At the top of a dispenser's sliding handle, this part ties the piston's adjuster to the handle and unscrews for cleaning. With the handle's top face as zero, the handle's neck has an M34 × 1.5 male thread, bore Ø28, and ends at 8 mm. The adjuster has an M24 × 1.5 male thread between 0 and 7 mm, and needs 0.75 mm of travel either way. A flat octagonal key, 15.8 mm across flats and with its underside at 9 mm, must stop the adjuster turning; its stem goes down through the middle. A top cap, Ø39.5 inside with a bead to Ø38.4 near 1.7 mm, has to stay on and turn this part with 300 N·mm. For the drive, a ring inside the cap, Ø24.2 to Ø27, reaches down to 10.5 mm and has six evenly spaced slots, 2.4 mm wide. The hand presses with 30 N. It is autoclaved at 121 °C, and 20,000 are made yearly.

Two threads, one inside the other, call for two walls under one roof. The outer skirt, Ø37.8, carries the M34 thread and lands on the neck's end at 8 mm. The inner hub carries the M24 thread, and its 1.6 to 1.8 mm wall fits inside the neck's bore. The hub's roof is at 7.75 mm, which stops the adjuster after exactly 0.75 mm of upward travel.

Both threads have a 1.5 mm pitch, so one moulding core forms both and unscrews in one motion. Glass-filled PP keeps the threads stiff through repeated autoclaving.

The top has an octagonal recess, 16 mm across flats and 1.5 mm deep, for the key, with a Ø12 hole for its stem. Round it stand six dogs on a 13.4 mm radius; at 300 N·mm each carries about 4 N. Two short catches at Ø39 hold the cap's bead with 0.3 mm of overlap, little enough to snap on by hand.

The part in CadQuery (millimetres):

```python
"""Piston mount."""

import math

import cadquery as cq

WALL = 2
DRAFT_ANGLE = 0.7
CYLINDER_Z = 51
CYLINDER_L = 107
CYLINDER_TOP = CYLINDER_Z + CYLINDER_L
PAD_H = 3.7
CUSHION_H = 2.3
CUSHION_Z = CYLINDER_TOP + PAD_H
STOP_TOP = CUSHION_Z + CUSHION_H + WALL
ADJUSTER_D = 24
ADJUSTER_L = 15
ADJUSTER_TRAVEL = 0.75
SLEEVE_Z = 69
SLEEVE_H = 105
MOUNT_THREAD = 34
MOUNT_NECK = 8
MOUNT_D, MOUNT_Z, MOUNT_TOP, FLAG_AF, FLAG_Z = 37.8, 2, 10.5, 16, 9  # heights from the handle's top face
MOUNT_ROOF = STOP_TOP + ADJUSTER_L + ADJUSTER_TRAVEL - SLEEVE_Z - SLEEVE_H
CAP_D = 43.6
CAP_H = 15.5
CAP_BORE, CAP_BEAD, CAP_CATCH, DOGS, DOG_W = 39.5, 0.55, 0.3, 6, 2


def turned(*corners):
    """A solid round z from (radius, z) corners."""
    return cq.Workplane("XZ").polyline(corners).close().revolve(360, (0, 0), (0, 1))


r, thread, hub, lobe = MOUNT_D / 2, MOUNT_THREAD / 2, ADJUSTER_D / 2, CAP_BORE / 2 - CAP_BEAD + CAP_CATCH

catches = turned(
    (r - 1, MOUNT_Z), (lobe, MOUNT_Z), (lobe, MOUNT_Z + 0.5), (r - 1, MOUNT_Z + 5)
).intersect(cq.Workplane("XY").box(2 * CAP_D, 8, CAP_H, centered=(True, True, False)))

body = turned(
    (thread, MOUNT_Z), (r, MOUNT_Z), (r - 0.15, MOUNT_TOP - 1), (r - 0.8, MOUNT_TOP), (6, MOUNT_TOP), (6, MOUNT_ROOF), (hub, MOUNT_ROOF),
    (hub, 0), (hub + 1.6, 0), (hub + 1.8, MOUNT_NECK), (thread, MOUNT_NECK),
)

# the top cap turns it by these
dogs = (
    cq.Workplane("XY", origin=(0, 0, MOUNT_TOP))
    .polarArray(13.4, 0, 360, DOGS)
    .rect(3.6, DOG_W)
    .extrude(1.8, taper=DRAFT_ANGLE)
)

flag_r = FLAG_AF / 2 / math.cos(math.radians(22.5))
flag_corners = [
    (flag_r * math.cos(math.radians(a)), flag_r * math.sin(math.radians(a)))
    for a in (22.5 + 45 * i for i in range(8))
]
flag = (
    cq.Workplane("XY", origin=(0, 0, FLAG_Z))
    .polyline(flag_corners)
    .close()
    .extrude(MOUNT_TOP - FLAG_Z)
)

result = body.union(catches).union(dogs).cut(flag)
```
